Design the upper body of a driverless yard sweeper. It keeps rain off battery and electronics and takes knocks. Datum: floor under the rear axle, x forward, z up.

- **Seat:** four steel posts at x -220 and 760, y ±348. The body's underside is at z 492. Each post ends in a 15 mm sleeve, its top at z 500.2, with an M8 screw and a 28 mm washer. The screw clamps the washer to the sleeve; a 4 mm rubber pad under the washer holds the body down and lets it slide.
- **Through the roof:** a 50 mm square mast at x 640, with cables. The body is lowered over the mast's head plate, x 608 to 761, y ±38; a foam plug then closes the gap.
- **Battery:** 270 long, 220 high, middle at x 229; slides out to the right from z 512.
- **Outside:** a removable panel on each flank, x -120 to 644, flush and sealed with 5 mm foam tape squeezed to 3.5; two push handles on the tail at y ±300, z 936; a display in the nose.
- **Also fitted:** a hatch on the left flank, x 748 to 906, sealed like the panels; a cover on the tail over an opening of 458 × 336 mm, middle at z 738; a charging inlet on the right (x 732, z 838) and a battery isolator on the left (x -251, z 974), each in a 60 mm hole; an emergency stop on top at x -263, y 320; key switch, reset and start buttons on the tail at z 958; a depth sensor and two infrared receivers above the display; a 4 mm turret plate on the roof, x 132 to 826, on five M4 screws.
- **Air:** four vents low in each flank, x -330 to -178, z 545 to 584, where the flank leans out over them.

Stay within 1,000 mm width and 1,130 mm height. It is fitted at 20 °C and sees 45 K more or less. 120 a year, little money for tools.

A hollow body nearly 1.5 m long, 120 times a year, with little tooling money: that points to rotomoulding. HDPE suits it and survives knocks. The wall is 5 mm, and all openings are routed or drilled afterwards.

A floor, open in the middle, turns inward at z 492 and rests on the posts' shoulders, with the deck covers between. It also stiffens the lower edge.

Heat decides the fixings. The posts are 600 mm from their common middle, where HDPE moves 600 × 45 × 0.00015 = 4.1 mm and the steel 0.3. Each sleeve therefore stands in a slot that points to that middle and gives 4 mm each way. The slots' flanks take the push on the handles.

Behind the side panels the flanks are sunk by 8.5 mm: 5 mm down to the panel's inner face and 3.5 mm of squeezed foam. The banks slope so that the part leaves its mould. Each side opening starts at z 509, just under the battery.

The part in FreeCAD (millimetres):

```python
"""Shell."""

import FreeCAD as App
import Part
from FreeCAD import Vector
from math import acos, atan2, copysign, cos, degrees, dist, radians, sin, sqrt, tan

CLEAR = {3: 3.4, 4: 4.5, 5: 5.5, 6: 6.6, 8: 9, 10: 11}  # ISO 273 medium
FLOOR_Z, FLANK_Y = 492, 486
SKIN_ROWS = [
    (-380, (398, FLOOR_Z), (462, 620), (470, 735), (470, 825), (462, 910), (395, 1044), (245, 1053), (150, 1058)),
    (-190, (420, FLOOR_Z), (475, 604), (484, 720), (484, 810), (478, 910), (388, 1069), (245, 1080), (150, 1089)),
    (-40, (422, FLOOR_Z), (476, 597), (FLANK_Y, 706), (FLANK_Y, 796), (480, 903), (388, 1074), (245, 1088), (150, 1102)),
    (170, (422, FLOOR_Z), (476, 590), (FLANK_Y, 688), (FLANK_Y, 778), (480, 886), (388, 1048), (245, 1066), (150, 1088)),
    (380, (422, FLOOR_Z), (476, 582), (FLANK_Y, 670), (FLANK_Y, 760), (480, 859), (388, 995), (242, 1008), (150, 1035)),
    (590, (422, FLOOR_Z), (476, 573), (FLANK_Y, 651), (FLANK_Y, 741), (478, 826), (386, 924), (240, 932), (150, 967)),
    (780, (398, FLOOR_Z), (458, 564), (468, 630), (469, 705), (462, 778), (383, 849), (238, 860), (154, 902)),
    (954, (356, FLOOR_Z), (418, 554), (425, 608), (428, 668), (426, 726), (376, 772), (237, 783), (175, 826)),
]
SKIN_BLENDS = [14, 12, 20, 20, 6, 16, 10, 12]  # how far each crease is rounded to both sides
SKIN_LEAN, SKIN_DATUM, SKIN_STEPS = 0.15, 650, 3  # sections from row to row
NOSE_KNEE, NOSE_BEVEL, TAIL_ROUND = (16.5, 21.5), (25, 26), 60  # in from the last station, ahead of it
SHELL_WALL = 5
RAIN_SEAL = (5, 3.5, 8)  # closed-cell foam: free, squeezed, width
FLOOR_OPENING = (-330, 890, -320, 320, 30)
MAST_OPENING = (600, 768, -45, 45, 8)
PANEL_X = (-120, 644)
OPENING_FOOT = 509
PANEL_TOP = [(PANEL_X[1], 886, 35), (420, 961, 2000), (135, 1043, 700), (PANEL_X[0], 1041, 40)]
PANEL_NUTS = [(-100, 742), (-98, 1014), (255, 990), (621, 870), (624, 690)]
LAND_W, LAND_DEPTH, LAND_FOOT, LAND_WALL = 32, SHELL_WALL + RAIN_SEAL[1], 522, 5.2  # the shell is sunk behind panels and hatch
LAND_BANK = (-13, 7)  # its lip and foot, in from their edge; sloped for moulding
HATCH = [(748, 590, 14), (893, 590, 14), (906, 702, 14), (750, 734, 14)]
HATCH_NUTS, RIVET_NUT = [(770, 668), (880, 648)], (7, 11, 14)  # body, head, length
TAIL_Z = 738
TAIL_OPENING = (-229, 229, -168, 168, 15)
TAIL_SCREWS = [(u, v) for u in (-244, 244) for v in (-140, 0, 140)]
CONTROLS, CONTROLS_Z = {"Key switch": -50, "Reset button": 0, "Start button": 50}, 958  # 22 mm devices between the rear handles
VENTS = [[(x, 545, 5), (x + 26, 545, 5), (x + 38, 584, 5), (x + 12, 584, 5)] for x in range(-330, -200, 38)]
CAP_HOLE = 60
INLET_AT = (732, 838)
ISOLATOR_AT = (-251, 974)
STOP_AT = (-263, 320)
STOP_HOLE = 22.3
MOUTH = [(338, -129, 14), (388, -92, 16), (397, 52, 16), (352, 94, 16), (235, 103, 200), (0, 113, 1500)]  # on the nose's face, from SKIN_DATUM
BROW_SLOT = (-75, 15, 127, 140, 5)
BROW_EYES = [(-115, 133), (48, 134)]
EYE_HOLE = 10.2
POSTS = [(x, y) for x in (-220, 760) for y in (-348, 348)]
POST_SLEEVE = 15
SHELL_TRAVEL = 4
REAR_HANDLE_Y = 300
HANDLE_FOOT_Z = 936
HANDLE_BOLTS = [(u, v) for u in (-28, 28) for v in (-34, 34)]
SPINE = [(130, 1098.4), (280, 1084.6, 600), (510, 1012.7, 3500), (750, 928.3, 3000), (828, 898.5)]  # the turret plate's underside: x, z, radius
BRACE_FOOT_X = 285
X, Y, Z = Vector(1, 0, 0), Vector(0, 1, 0), Vector(0, 0, 1)
SIDES = (-1, 1)  # right, left
FAR = 2000


def unit(v):
    return v * (1 / v.Length)


def at(point, z=Z, x=None):
    """A place: its origin, and the ways its z and x point."""
    z = unit(z)
    if x is None:
        x = Y if abs(z.x) > 0.9 else X
    x = unit(x - z * x.dot(z))
    return App.Placement(point, App.Rotation(x, z.cross(x), z, "ZXY"))


def shift(place, u, v, w=0):
    """The place moved along its own axes."""
    return place * App.Placement(Vector(u, v, w), App.Rotation())


def across(axis, value):
    """Sketch plane square to an axis: (x, z) across y, (x, y) across z."""
    return at(Y * value, -Y) if axis == "y" else at(Z * value)


def polar(radius, angle, about=(0, 0)):
    return about[0] + radius * cos(radians(angle)), about[1] + radius * sin(radians(angle))


def grid(us, vs):
    return [(u, v) for u in us for v in vs]


def pair(half, middle=0):
    return middle - half, middle + half


def rect(u0, u1, v0, v1, r=0):
    return [(u0, v0, r), (u1, v0, r), (u1, v1, r), (u0, v1, r)]


def both_halves(half, index=1):
    """An outline from its half, mirrored in the coordinate of that index."""
    return [*half, *(tuple(-v if k == index else v for k, v in enumerate(p)) for p in reversed(half) if p[index])]


def inset(points, by):
    """The outline moved inward on all sides; corner radii follow."""
    corners = [Vector(p[0], p[1], 0) for p in points]
    turn = copysign(1, sum(a.cross(b).z for a, b in zip(corners, corners[1:] + corners[:1])))
    moved = []
    for k, (p, given) in enumerate(zip(corners, points)):
        a, b = unit(p - corners[k - 1]), unit(corners[(k + 1) % len(corners)] - p)
        q = p + Z.cross(a + b) * (turn * by / (1 + a.dot(b)))
        r = given[2] if len(given) > 2 else 0
        moved.append((q.x, q.y, r and max(r - by * turn * copysign(1, a.cross(b).z), 0.5)))
    return moved


def outline(points, place):
    """Edges of a polygon drawn on a place; a third number rounds that corner."""
    corners, runs = [place.multVec(Vector(p[0], p[1], 0)) for p in points], []
    for k, (p, given) in enumerate(zip(corners, points)):
        r = given[2] if len(given) > 2 else 0
        a, b = unit(corners[k - 1] - p), unit(corners[(k + 1) % len(corners)] - p)
        half = a.getAngle(b) / 2
        runs.append([p + a * (r / tan(half)), p + unit(a + b) * (r / sin(half) - r), p + b * (r / tan(half))] if r else [p])
    edges = []
    for run, following in zip(runs, runs[1:] + runs[:1]):
        if len(run) > 1:
            edges.append(Part.Arc(*run).toShape())
        if (run[-1] - following[0]).Length > 1e-6:
            edges.append(Part.makeLine(run[-1], following[0]))
    return edges


def around(*circles):
    """Outline stretched round circles (u, v, r), given anticlockwise."""
    normals = [degrees(atan2(b[1] - a[1], b[0] - a[0]) - acos((a[2] - b[2]) / dist(a[:2], b[:2]))) for a, b in zip(circles, circles[1:] + circles[:1])]
    points = []
    for k, (u, v, r) in enumerate(circles):
        wrap = (normals[k] - normals[k - 1]) % 360
        points += [(*polar(r / cos(radians(wrap / 4)), normals[k - 1] + wrap * share, (u, v)), r) for share in (0.25, 0.75)]
    return points


def slab(axis, points, start, end):
    """Extrudes an outline along an axis, from start to end."""
    way = {"y": Y, "z": Z}[axis]
    return Part.Face(Part.Wire(outline(points, across(axis, start)))).extrude(way * (end - start))


def plug(place, points, reach=10):
    """Extrudes an outline to both sides of a place."""
    way = place.Rotation.multVec(Z)
    return Part.Face(Part.Wire(outline(points, shift(place, 0, 0, -reach)))).extrude(way * (2 * reach))


def bezier(poles):
    curve = Part.BezierCurve()
    curve.setPoles(list(poles))
    return curve.toShape()


def spline(points):
    curve = Part.BSplineCurve()
    curve.interpolate(Points=points, Parameters=[float(k) for k in range(len(points))])
    return curve.toShape()


def skin_row(x):
    """The creases at station x, on curves through SKIN_ROWS that don't overshoot: a ring of points."""
    rows = [[v for p in row[1:] for v in p] for row in SKIN_ROWS]
    xs = [row[0] for row in SKIN_ROWS]
    rates = [[(v - u) / (x1 - x0) for u, v in zip(a, b)] for a, b, x0, x1 in zip(rows, rows[1:], xs, xs[1:])]
    slopes = [rates[0], *([2 * p * q / (p + q) if p * q > 0 else 0 for p, q in zip(a, b)] for a, b in zip(rates, rates[1:])), rates[-1]]
    k = min(max(sum(station <= x for station in xs) - 1, 0), len(xs) - 2)
    h = xs[k + 1] - xs[k]
    t = (x - xs[k]) / h
    v = [(1 + 2 * t) * (1 - t) ** 2 * a + t * (1 - t) ** 2 * h * p + t * t * (3 - 2 * t) * b + t * t * (t - 1) * h * q for a, b, p, q in zip(rows[k], rows[k + 1], slopes[k], slopes[k + 1])]
    return [Vector(x + SKIN_LEAN * (z - SKIN_DATUM), y, z) for y, z in both_halves(list(zip(v[::2], v[1::2])), 0)]


STATION = unit(Vector(1, 0, -SKIN_LEAN))  # every station leans forward at the top


def inward(ring, runs):
    """For each crease of a ring, the step that lies 1 mm under both facets beside it; runs: the way each crease goes forward."""
    steps = []
    for k, (p, run) in enumerate(zip(ring, runs)):
        a, b = unit(run.cross(p - ring[k - 1])), unit(run.cross(ring[(k + 1) % len(ring)] - p))
        steps.append((a + b) * (1 / (1 + a.dot(b))))
    return steps


def skin_wire(ring, runs, depth, next_steps=None):
    """The section through a ring, depth under the skin, its creases blended. next_steps: inward() of the facets that it ends on."""
    steps = inward(ring, runs)
    if next_steps:
        steps = [s + run * ((n - s).dot(n) / run.dot(n)) for s, n, run in zip(steps, next_steps, runs)]
    points, blends = [p + s * depth for p, s in zip(ring, steps)], []
    for k, (p, s, size) in enumerate(zip(points, inward(ring, runs), SKIN_BLENDS + SKIN_BLENDS[::-1])):
        a, b = unit(points[k - 1] - p), unit(points[(k + 1) % len(points)] - p)
        size -= copysign(sqrt(max(s.dot(s) - 1, 0)), s.dot(a + b)) * depth
        blends.append((p + a * size, p, p + b * size))
    return Part.Wire([e for c, d in zip(blends, blends[1:] + blends[:1]) for e in (bezier(c), Part.makeLine(c[2], d[0]))])


def skin_runs(x):
    return [unit(b - a) for a, b in zip(skin_row(x - 0.5), skin_row(x + 0.5))]


def skin(depth=0):
    """The body's outer shape, or the shape that lies depth under it: rounded tail, faceted flanks, raised spine, bevelled nose."""
    first, last = SKIN_ROWS[0][0], SKIN_ROWS[-1][0]
    flanks = [skin_wire(skin_row(x), skin_runs(x), depth) for x in (a + (b - a) * k / SKIN_STEPS for (a, *_), (b, *_) in zip(SKIN_ROWS, SKIN_ROWS[1:]) for k in range(SKIN_STEPS))]
    edge = skin_row(last)
    square = [STATION] * len(edge)
    knee, lip = ([p + s * by + STATION * ahead for p, s in zip(edge, inward(edge, square))] for by, ahead in (NOSE_KNEE, NOSE_BEVEL))
    slope, curl = ([unit(b - a) for a, b in zip(*rings)] for rings in ((edge, knee), (knee, lip)))
    nose = [skin_wire(edge, skin_runs(last), depth, inward(edge, slope)), skin_wire(knee, slope, depth, inward(knee, curl)), skin_wire(lip, curl, depth, [-STATION] * len(edge))]
    start = skin_row(first)
    corner = [p - run * (TAIL_ROUND / run.dot(STATION)) for p, run in zip(start, skin_runs(first))]
    back = [p + s * TAIL_ROUND for p, s in zip(corner, inward(corner, square))]
    tail = []
    for t in (1 - k / 6 for k in range(6)):
        ring = [a * (1 - t) ** 2 + b * (2 * t * (1 - t)) + c * (t * t) for a, b, c in zip(start, corner, back)]
        tail.append(skin_wire(ring, [unit((a - b) * (1 - t) + (b - c) * t) for a, b, c in zip(start, corner, back)], depth))
    spans = [tail + flanks[:1], *((flanks + nose)[k : k + SKIN_STEPS + 1] for k in range(0, len(flanks), SKIN_STEPS))]
    lofts = [Part.makeLoft(span, False, False, False, 8) for span in spans]
    lofts.append(Part.makeLoft(nose, False, True))
    body = Part.makeCompound([Part.Face(tail[0]), Part.Face(nose[-1]), *(face for loft in lofts for face in loft.Faces)])
    body.sewShape()
    solid = Part.makeSolid(body.Shells[0])
    if not solid.isValid():
        solid.fix(1e-7, 1e-7, 1e-7)
    return solid


def boxed(solid):
    """The faces of a solid, each with a box round it."""
    faces = []
    for face in solid.Faces:
        box = face.BoundBox
        box.enlarge(1)
        faces.append((face, box))
    return faces


def leaves(faces, point, way):
    """The place, z outward, where a line from a point inside, parallel to an axis, leaves a solid."""
    hits = []
    for face, box in faces:
        if not box.isInside(point + way * (box.Center - point).dot(way)):
            continue
        u0, u1, v0, v1 = face.ParameterRange
        u, v = (u0 + u1) / 2, (v0 + v1) / 2
        for _ in range(30):
            gap = point - face.valueAt(u, v)
            du, dv = face.derivative1At(u, v)
            normal = du.cross(dv)
            slant = normal.dot(way)
            if abs(slant) < 1e-9:
                break
            u = min(max(u + gap.dot(dv.cross(way)) / slant, u0), u1)
            v = min(max(v + gap.dot(way.cross(du)) / slant, v0), v1)
        hit = face.valueAt(u, v)
        along = (hit - point).dot(way)
        if along > 0 and abs(slant) >= 1e-9 and (hit - point - way * along).Length < 1e-6:
            hits.append((along, hit, normal if slant > 0 else -normal))
    _, hit, normal = min(hits, key=lambda h: h[0])
    return at(hit, normal)


SKINS = {depth: skin(depth) for depth in (0, SHELL_WALL)}
SKIN_FACES = {depth: boxed(body) for depth, body in SKINS.items()}


def on_skin(point, way, depth=0):
    return leaves(SKIN_FACES[depth], Vector(*point), way)


NOSE = at(Vector(SKIN_ROWS[-1][0] + NOSE_BEVEL[1] / STATION.x, 0, SKIN_DATUM), STATION, Y)
PANEL_RIM = [(PANEL_X[0], LAND_FOOT, 14), (PANEL_X[1], LAND_FOOT, 14), *PANEL_TOP]
SIDE_OPENING = [(x, z, max(r, 20)) for x, z, r in inset([*((x, OPENING_FOOT - LAND_W) for x in PANEL_X), *PANEL_TOP], LAND_W)]
HATCH_OPENING = [(x, z, 8) for x, z, _ in inset(HATCH, LAND_W)]


def tail_point(y, z, off=0):
    """A point at height z that stands off behind the shell's flat tail."""
    return Vector(SKIN_ROWS[0][0] - (TAIL_ROUND + off) / STATION.x + SKIN_LEAN * (z - SKIN_DATUM), y, z)


HANDLE_FEET = [at(tail_point(y, HANDLE_FOOT_Z), -STATION) for y in pair(REAR_HANDLE_Y)]
TAIL = at(tail_point(0, TAIL_Z), -STATION, -Y)


def nut_seat(side, x, z):
    """Where a screw passes the inner face of a panel or the hatch, and bears on its rivet nut's head."""
    return on_skin((x, 0, z), Y * side, SHELL_WALL)


def rim_places(rim):
    """Places along the inner edge of a left panel, y toward its middle: a row for each side and corner."""
    rows = []
    for edge in outline(rim, across("y", 0)):
        start, end = edge.ParameterRange
        steps = 3 + int(abs((edge.valueAt(end) - edge.valueAt(start)).z) / 14 + edge.Length / 80)
        row = []
        for k in range(steps + 1):
            t = start + (end - start) * k / steps
            run = edge.tangentAt(t)
            seat = on_skin(edge.valueAt(t), Y, SHELL_WALL)
            out = seat.Rotation.multVec(Z)
            row.append(at(seat.Base, out, Y * (run.dot(out) / out.y) - run))
        rows.append(row)
    return rows


def rebate(rim, wall, bed):
    """What the left flank is sunk by behind a panel, down to the bed, or with wall the same on the shell's inside."""
    rows, (near, far) = rim_places(rim), LAND_BANK
    slip = wall * tan(atan2(LAND_DEPTH, far - near) / 2)
    lip, floor = ([[spot.multVec(Vector(0, near + (far - near) * t - slip, SHELL_WALL - LAND_DEPTH * t - wall)) for spot in row] for row in rows] for t in (-0.25, 1.2))
    flat = lambda ring, y: [[Vector(p.x, y, p.z) for p in row] for row in ring]
    wires = [Part.Wire([spline(row) for row in ring]) for ring in (flat(lip, 520), lip, floor, flat(floor, 340))]
    return Part.makeLoft(wires, True, True).cut(bed)


def shell_form(wall=0):
    sunk = LAND_WALL if wall else 0
    bed = skin(LAND_DEPTH + sunk)
    panel, hatch = (rebate(rim, sunk, bed) for rim in (PANEL_RIM, HATCH))
    return SKINS[wall].cut([panel, panel.mirror(Vector(0, 0, 0), Y), hatch])


def roof():
    """All that lies under the turret plate."""
    return slab("y", [*SPINE, (SPINE[-1][0], 800), (SPINE[0][0], 800)], -200, 200)


def fittings():
    """Places on the skin of what is set into the shell."""
    under_plate = boxed(roof())
    return {
        "inlet": on_skin((INLET_AT[0], 0, INLET_AT[1]), -Y),
        "isolator": on_skin((ISOLATOR_AT[0], 0, ISOLATOR_AT[1]), Y),
        "stop": on_skin((*STOP_AT, SKIN_DATUM), Z),
        **{name: at(tail_point(y, CONTROLS_Z), -STATION) for name, y in CONTROLS.items()},
        "plate": [leaves(under_plate, Vector(x, y, 850), Z) for x, y in [*grid((560, 690), pair(90)), (BRACE_FOOT_X, 0)]],  # the turret plate's screws: four round the mast, one behind it
        "handles": [shift(foot, *bolt) for foot in HANDLE_FEET for bolt in HANDLE_BOLTS],
        "tail": [shift(TAIL, *screw) for screw in TAIL_SCREWS],
        "nuts": [shift(nut_seat(side, *nut), 0, 0, -RAIN_SEAL[1]) for side, nuts in zip(SIDES, (PANEL_NUTS, PANEL_NUTS + HATCH_NUTS)) for nut in nuts],
    }


def shell_holes():
    """Place and diameter of each drilled hole."""
    seats = fittings()
    sizes = [
        ([shift(NOSE, *eye) for eye in BROW_EYES], EYE_HOLE),
        ([seats["inlet"], seats["isolator"]], CAP_HOLE),
        ([seats[name] for name in ("stop", *CONTROLS)], STOP_HOLE),
        (seats["plate"], CLEAR[4]),
        (seats["nuts"], RIVET_NUT[0]),
        (seats["handles"] + seats["tail"], CLEAR[6]),
    ]
    return [(seat, d) for places, d in sizes for seat in places]


def shell_slots():
    middle = [sum(values) / len(POSTS) for values in zip(*POSTS)]
    headings = [degrees(atan2(y - middle[1], x - middle[0])) for x, y in POSTS]
    return [around(*((*polar(way, heading, post), POST_SLEEVE / 2 + 0.4) for way in pair(SHELL_TRAVEL))) for post, heading in zip(POSTS, headings)]


openings = [slab("z", window, *pair(10, FLOOR_Z)) for window in (rect(*FLOOR_OPENING), *shell_slots())]
openings.append(slab("z", rect(*MAST_OPENING), SKIN_DATUM, FAR))
openings += [slab("y", window, -FAR, FAR) for window in (SIDE_OPENING, *VENTS)]
openings.append(slab("y", HATCH_OPENING, 0, FAR))
openings += [plug(NOSE, both_halves(MOUTH, 0)), plug(NOSE, rect(*BROW_SLOT)), plug(TAIL, rect(*TAIL_OPENING))]
openings += [Part.makeCylinder(d / 2, 20, seat.multVec(Vector(0, 0, -10)), seat.Rotation.multVec(Z)) for seat, d in shell_holes()]

part = shell_form().cut(shell_form(SHELL_WALL))
part = part.cut(openings)

result = part
Part.show(result)
```
